- Keeps water that runs along a drone's arm tube out of the motor controller's housing, and holds the wires there.
- Datum: the tube's end, z = 0, with z into the housing and y up from the tube's axis.
- Tube bore: 28 mm.
- Housing wall: round, 37 mm in outside radius; on the centre line it runs from z = 0.5 to 2.5 at the top and to 3.3 at the notch's floor. Its notch is 16 mm wide at the top, at y = 12, and 14.4 mm at its floor, at y = -6. A flat lid, its face sealed with silicone, closes the top.
- Wires: two of 3.4 mm at x = ±3.6, y = 0, and one of 2.4 mm at x = 0, y = 6. They are threaded before soldering.
- The soldered joints begin 10 mm beyond the tube's end.
- Pesticides and hosing; 18,000 a year.

Two openings meet here, a round tube and a tapered notch, so one soft piece fills both. EPDM stands up to water and most water-based sprays, and it moulds in one pull.

A round plug goes 4 mm into the tube. It is 28.6 mm across against a 28 mm bore, with a chamfered lead. A tongue 4 mm thick fills the notch and ends 0.7 to 1.5 mm beyond the wall on the centre line. At the tube's end it is 0.3 mm oversize on each side, at the floor and under the lid, and the mould's draft leaves 0.2 mm of that at its tip, so closing the lid squeezes it. Its two top corners are bevelled, and before the squeeze they leave gaps 0.5 to 0.6 mm wide under the lid. The rubber can't be trusted to close these, so the lid's silicone must be run across them. The tongue tapers as the notch does and seats as it is pushed down.

The wire holes match the wires' diameters, and the squeeze from outside closes the rubber on them. They need no slits, as the wires are threaded while their ends are bare.

The model, in CadQuery:

```python
"""Wire plug. Stops the tube's end and fills the pod's notch, and grips the three wires there; z = 0 at the tube's end, y is up."""

import math
import cadquery as cq

DRAFT, CAST_DRAFT = 1.5, 2.5
XT60_POLE = 3.6
TUBE_BORE = 28
POD_TOP = 12
POWER_WIRE = 3.4
THROTTLE_WIRE = 2.4
THROTTLE_Z = 6
NOTCH_W = 16
NOTCH_FLOOR = -6
PLUG_T = 4
PLUG_SQUEEZE = 0.3
WIRE_PLUG_HOLES = [((XT60_POLE, 0), POWER_WIRE), ((-XT60_POLE, 0), POWER_WIRE), ((0, THROTTLE_Z), THROTTLE_WIRE)]


def mirrored(half):
    """A polygon from its half at x > 0, listed from -y to +y."""
    return [*half, *[(-x, y) for x, y in reversed(half)]]


top = NOTCH_W / 2 + PLUG_SQUEEZE
low = top - math.tan(math.radians(CAST_DRAFT)) * (POD_TOP - NOTCH_FLOOR)
r = TUBE_BORE / 2 + PLUG_SQUEEZE

tube_end = (
    cq.Workplane("XZ")
    .polyline([(0, -PLUG_T), (r - 0.6, -PLUG_T), (r - 0.05, 1 - PLUG_T), (r, 0), (0, 0)])
    .close()
    .revolve(360, (0, 0, 0), (0, 1, 0))
)
notch_end = (
    cq.Workplane("XY")
    .polyline(mirrored([(low, NOTCH_FLOOR - PLUG_SQUEEZE), (top, POD_TOP - 1), (top - 1, POD_TOP + PLUG_SQUEEZE)]))
    .close()
    .extrude(PLUG_T, taper=DRAFT)
)
plug = tube_end.union(notch_end)
for at, d in WIRE_PLUG_HOLES:
    plug = plug.cut(cq.Workplane("XY").center(*at).circle(d / 2).extrude(PLUG_T, both=True))

result = plug
```
